The front castor of a robotic mower swivels on an upright pin. The pin also lets the wheel drop when the nose is lifted, and a sensor above notices that.

All heights are from the top of the castor's arm, with the mower standing.
- Arm: stainless 304 plate, 4 mm thick, with a 10.2 mm hole. Pin and arm must be one rigid unit.
- Two plain plastic bushes, 12 mm bore, at 6 to 13 and 45 to 52. The lower one's flange carries the nose.
- The pin must turn endlessly and fall freely by 6 mm, then stop, even when the bushes are wet.
- A magnet, 8 × 3, has its top at 66.
- A root may push the wheel with 200 N, at 46 below the arm's top.
- 4,000 a year, in mud and rain.

The root decides the diameter. 200 N acts 55.5 mm below the middle of the lower bush and gives 11.1 N m. At 11.8 mm diameter that is 69 MPa, well within stainless steel.

I choose 11.8 and not a close 12, because the pin has to fall under the castor's own weight. The 0.2 mm of play is there for bushes that have tightened and swollen.

A collar, 20 mm across and 6 high, stands on the arm and carries the lower bush's flange. Under it a 10 mm pilot centres the pin in the arm's hole, and a weld round the collar joins the two. That is why the steel is 304: the free-cutting 303 tends to crack when welded.

A circlip groove begins at 58. The upper bush ends at 52, so the clip stops the drop after 6 mm. The top has a pocket 3 mm deep for the magnet. All of it is round, so it is turned from bar.

The part in FreeCAD (millimetres):

```python
"""Castor stem."""

import FreeCAD as App
import Part
from FreeCAD import Vector

CASTOR_DROP = 6
STEM_BOSS = (85, 129)
CLIP_ROOT = 11.5  # root for the DIN 471 clip of a 12 shaft; on this pin of 11.8 the groove is 0.15 deep
ARM_T = 4
ARM_TOP = 78
STEM_D, STEM_TOP, STEM_COLLAR, STEM_PILOT, MAGNET_SEAT = 12, 144, 20, 10, 8.1
STEM_R = STEM_D / 2 - 0.1  # drops freely through the bushes when they are pressed in and wet


def turned(profile, angle=360):
    """A profile of corners (r, z), revolved about z."""
    points = [Vector(r, 0, z) for r, z in profile]
    face = Part.Face(Part.makePolygon(points + points[:1]))
    return face.revolve(Vector(0, 0, 0), Vector(0, 0, 1), angle)


STEM_SHOULDER, STEM_GROOVE, STEM_L = STEM_BOSS[0] - 1 - ARM_TOP, STEM_BOSS[1] + 1 + CASTOR_DROP - ARM_TOP, STEM_TOP - ARM_TOP

r, collar, pilot, root, seat = STEM_R, STEM_COLLAR / 2, STEM_PILOT / 2, CLIP_ROOT / 2, MAGNET_SEAT / 2
stem = turned([(0, -ARM_T), (pilot - 0.5, -ARM_T), (pilot, 0.5 - ARM_T), (pilot, 0), (collar, 0), (collar, STEM_SHOULDER), (r, STEM_SHOULDER), (r, STEM_GROOVE), (root, STEM_GROOVE), (root, STEM_GROOVE + 1.1),
               (r, STEM_GROOVE + 1.1), (r, STEM_L - 0.6), (r - 0.6, STEM_L), (seat, STEM_L), (seat, STEM_L - 3), (0, STEM_L - 3)])

result = stem
Part.show(result)
```
